The cutter head of our pasta machine hangs on the sloping front edge of each upright, and I need the piece that guides and carries it. Take X up the slope, Y forward from the side cover's skin, and Z outward from the upright's inner face.

The upright is 1.2 mm steel. Its edge is at Y = -0.75 and has a rim turned 7 mm outward. The head brings a tongue 2 mm thick, centred on Y = 2.9 and reaching Z = 6.5. The tongue then turns forward along Z = 0 with a 1.6 mm inner corner. An ear on it, from Z = 6.5 to 9.5, must come to rest at X = 16.

Inside the upright, keep clear of a bush flange 18 mm across at X 0.2, Y -17.8, a tube 8 mm across at X 18.3, Y -10.3, and a roller end at Z = -2.1. Cranking tips the head with up to 3.3 Nm. One design should serve both uprights: 200,000 a year.

The tongue must slide freely along X but be held in Y and on its outer edge, so the section is a leg on the upright and a hemmed channel in front of it. I make it from 1.5 mm S355 strip in a progressive die, spot weld the leg inside the upright and plate the two together.

The leg leaves 0.6 mm to the roller end. The channel's floor starts 0.2 mm in front of the cover's skin, so the cover still comes off. The channel is 2.4 mm wide, which gives the tongue 0.2 mm on each face, and its closed side is a half round. The lip stops at Z = 1.9, clear of the tongue's inner corner.

The rail is 32 mm long, and its upper end is the stop for the ear. Notches of 19 and 9 mm clear the bush flange and the tube. The tube's notch is repeated at the other end, so the same piece can be turned round for the opposite upright.

The part in FreeCAD (millimetres):

```python
"""Rail. A leg that is welded to the plate, and a channel for the cutter's tongue. X runs up the slope; it serves either side."""

import math

import FreeCAD as App
import Part
from FreeCAD import Vector

TOP = 125
SLOPE = 27
BROW = (-16.5, TOP)
SLOPE_FRAME = App.Placement(Vector(*BROW, 0), App.Rotation(Vector(0, 0, 1), 90 - SLOPE))  # X up the sloping front edge, Y out of it
RAIL_T, RAIL_R, RAIL_GAP, RAIL_LIFT = 1.5, 1.2, 2.4, 0.2
RAIL_L, RAIL_TO, RAIL_LEG, RAIL_BACK, RAIL_LIP = 32, -6, 14, 6, 1.9
RAIL_FLOOR = RAIL_LIFT + RAIL_T
RAIL_FRAME = SLOPE_FRAME * App.Placement(Vector(RAIL_TO - RAIL_L / 2, 0, 0), App.Rotation())
ROLLER_Z = 97.5
MAIN_FLANGE = 18
DRIVE = (-10.5, ROLLER_Z)
BODY_RODS = [(-9, 117), (52, 92)]
TUBE_D = 8


def seen_from(frame, point):
    """A point of the side view in a frame's own X and Y."""
    seen = frame.inverse().multVec(Vector(*point, 0))
    return seen.x, seen.y


TUBE_NOTCH = seen_from(RAIL_FRAME, BODY_RODS[0])
RAIL_NOTCHES = [((0, seen_from(RAIL_FRAME, DRIVE)[1]), MAIN_FLANGE + 1)] + [((s * TUBE_NOTCH[0], TUBE_NOTCH[1]), TUBE_D + 1) for s in (-1, 1)]


def at(y, z):
    """A point of the profile, on the rail's lower end."""
    return Vector(-RAIL_L / 2, y, z)


def line(a, b):
    return Part.LineSegment(at(*a), at(*b)).toShape()


def arc(a, through, b):
    return Part.Arc(at(*a), at(*through), at(*b)).toShape()


lip = RAIL_FLOOR + RAIL_GAP
bend = RAIL_LIFT - RAIL_R
middle = RAIL_FLOOR + RAIL_GAP / 2
crown = RAIL_BACK + RAIL_GAP / 2
inner = RAIL_R * math.sqrt(0.5)
outer = (RAIL_R + RAIL_T) * math.sqrt(0.5)
profile = Part.Wire([
    line((-RAIL_LEG, -RAIL_T), (bend, -RAIL_T)),
    arc((bend, -RAIL_T), (bend + outer, RAIL_R - outer), (RAIL_FLOOR, RAIL_R)),
    line((RAIL_FLOOR, RAIL_R), (RAIL_FLOOR, RAIL_BACK)),
    arc((RAIL_FLOOR, RAIL_BACK), (middle, crown), (lip, RAIL_BACK)),
    line((lip, RAIL_BACK), (lip, RAIL_LIP)),
    line((lip, RAIL_LIP), (lip + RAIL_T, RAIL_LIP)),
    line((lip + RAIL_T, RAIL_LIP), (lip + RAIL_T, RAIL_BACK)),
    arc((lip + RAIL_T, RAIL_BACK), (middle, crown + RAIL_T), (RAIL_LIFT, RAIL_BACK)),
    line((RAIL_LIFT, RAIL_BACK), (RAIL_LIFT, RAIL_R)),
    arc((RAIL_LIFT, RAIL_R), (bend + inner, RAIL_R - inner), (bend, 0)),
    line((bend, 0), (-RAIL_LEG, 0)),
    line((-RAIL_LEG, 0), (-RAIL_LEG, -RAIL_T)),
])
rail = Part.Face(profile).extrude(Vector(RAIL_L, 0, 0))
for place, d in RAIL_NOTCHES:
    rail = rail.cut(Part.makeCylinder(d / 2, 3 * RAIL_T, Vector(*place, -1.5 * RAIL_T)))

result = rail
Part.show(result)
```
